Two wings of a camera boom fold back on a field robot. Each is a 60 mm square tube that turns between two of these parts, one above and one below, 62.4 mm apart. 20 a year.

Datum: the robot's centre line at the hinge axes; x outward on each side, y forward, in mm.

- Supporting arms: M10 bolts at (±135, -60) and (±135, 50).
- Tower behind the arms: two uprights, x = ±115 to ±155, front at y = -96. They rise past both plates.
- Hinge pins, 16 mm: (±270, 0).
- Lock pins, 10 mm: (±400, 0) open, (±270, -130) folded.
- Stops, 20 mm spacers on M10 bolts: (±400, 40) open, (±230, -65) folded.
- A motion sensor on M4 screws at (-45, -10) and (45, 10).
- Loads: each wing bends its hinge by 160 N m as the robot rolls. 100 N may push a wing tip, 2,340 mm from the hinge. A 5 kg sensor may hang in the middle.
- Rain and dust.

The pins only keep the wings straight if their holes stay true to each other, so I put both hinges, locks and stops in one plate across the boom. Upper and lower plates are alike.

The wing's 160 N m becomes 2.3 kN at each plate, as their middles are 70 mm apart. On a 16 mm pin in 8 mm of 6061-T6, less lead-ins, that is 20 MPa. A push at the tip puts 1.8 kN on the lock pin, 130 mm from the hinge; shared by two plates it gives about 13 MPa.

The outline, 870 x 222 mm, follows the holes: two ears reach back for the folded lock, and the middle behind the arms is cut away. It is laser-cut. The pin holes are then drilled and reamed to 16 and 10.2 mm, with 0.4 mm lead-ins, because a hand must find the lock hole.

CAD program (build123d, mm):

```python
"""Hinge plate."""

from build123d import *

M4 = 4.5
M10 = 10.5
LEAD_IN, SMALL_LEAD_IN = 0.8, 0.4
STRINGER_X = 205
BEAM = (40, 60, 4)  # box section of posts, tower and arms
UNITS = {
    "Imaging computer": (150, 220, 100),
    "Router": (120, 100, 45),
    "Converter": (70, 160, 85),
    "Bus box": (90, 100, 60),
    "Fuse box": (130, 70, 50),
    "Converter fuse": (50, 30, 25),
    "Contactor": (64, 64, 95),
    "Precharge relay": (70, 50, 40),
    "Isolator": (60, 60, 45),
    "Battery plug": (90, 60, 42),
    "Navigation computer": (140, 108, 70),
    "Satellite receiver": (110, 70, 35),
    "Radio stop receiver": (110, 70, 35),
    "Safety relay": (110, 40, 45),
    "Inertial sensor": (110, 40, 25),
    "Boom inertial sensor": (110, 40, 25),
    "Camera switch": (180, 70, 45),
}
UNIT_EDGE = 10  # from a unit's side to its screws
LADDER_RAIL = (25, 60, 3)
PACKING = 2.5  # gap at each joint between weldments, which hold 2 either way in width; it is filled with 1 to 9 shims of 0.5
LADDER_X = STRINGER_X - BEAM[0] / 2 - PACKING - LADDER_RAIL[0] / 2
TOWER_X = LADDER_X - LADDER_RAIL[0] / 2 - PACKING - BEAM[0] / 2
WING = 60
HINGE_X = 270
LOCK_X = 400
LOCK_HOLE = 10.2
HINGE_T = 8
SPACER_D = 20
BUSH_BORE = 16
ARM_BOLT_Y = (-60, 50)
WING_STOPS = [(LOCK_X, (WING + SPACER_D) / 2), (HINGE_X - (WING + SPACER_D) / 2, -65)]  # open, folded
Z = Vector(0, 0, 1)
ON_BASE = (Align.CENTER, Align.CENTER, Align.MIN)
CUT = Mode.SUBTRACT


def outline(corners):
    """A flat face through corners (x, y) or (x, y, radius)."""
    with BuildSketch() as face:
        Polygon(*[c[:2] for c in corners], align=None)
        for c in corners:
            if len(c) > 2:
                fillet(face.vertices().sort_by_distance((c[0], c[1], 0))[0], c[2])
    return face.sketch


def square_of(width, depth, centre=(0, 0)):
    """Four points on a rectangle."""
    return [(centre[0] + i * width / 2, centre[1] + j * depth / 2) for i in (-1, 1) for j in (-1, 1)]


def unit_screws(name, centre=(0, 0)):
    """The fixing holes of an electrical unit: four on large ones, two across a diagonal on small ones, two in line on the fuse box and the battery plug."""
    width, depth, _ = UNITS[name]
    depth = 2 * UNIT_EDGE if name in ("Fuse box", "Battery plug") else depth
    four = square_of(width - 2 * UNIT_EDGE, depth - 2 * UNIT_EDGE, centre)
    return four if "computer" in name else four[::3]


def rod(at, way, diameter, length, mode=Mode.ADD):
    with Locations(Plane(at, z_dir=way)):
        Cylinder(diameter / 2, length, align=ON_BASE, mode=mode)


def holes(points, diameter):
    """Through holes along Z."""
    with Locations(*points):
        Hole(diameter / 2)


def cross_hole(at, way, diameter, span):
    rod(Vector(at) - way * span / 2, way, diameter, span, CUT)


def pivot_hole(at, way, diameter, span, lead_in=LEAD_IN):
    """A through hole with a lead-in at each mouth."""
    cross_hole(at, way, diameter, span)
    with Locations(*[Plane(Vector(at) + out * span / 2, z_dir=-out) for out in (way, -way)]):
        Cone(diameter / 2 + lead_in, diameter / 2, lead_in, align=ON_BASE, mode=CUT)


HINGE_BOLTS = [(TOWER_X, y) for y in ARM_BOLT_Y]

folded = HINGE_X - LOCK_X
half = [(HINGE_X - 65, -85, 15), (HINGE_X - 25, folded - 22, 18), (HINGE_X + 25, folded - 22, 18), (LOCK_X + 35, -25, 20), (LOCK_X + 35, 70, 20)]
with BuildPart() as plate:
    extrude(outline(half + [(-x, y, r) for x, y, r in reversed(half)]), HINGE_T / 2, both=True)
    holes(unit_screws("Boom inertial sensor"), M4)
    for side in (-1, 1):
        holes([(side * x, y) for x, y in HINGE_BOLTS + WING_STOPS], M10)
        for x, y, diameter in ((HINGE_X, 0, BUSH_BORE), (LOCK_X, 0, LOCK_HOLE), (HINGE_X, folded, LOCK_HOLE)):
            pivot_hole((side * x, y), Z, diameter, HINGE_T, SMALL_LEAD_IN)

result = plate.part
```
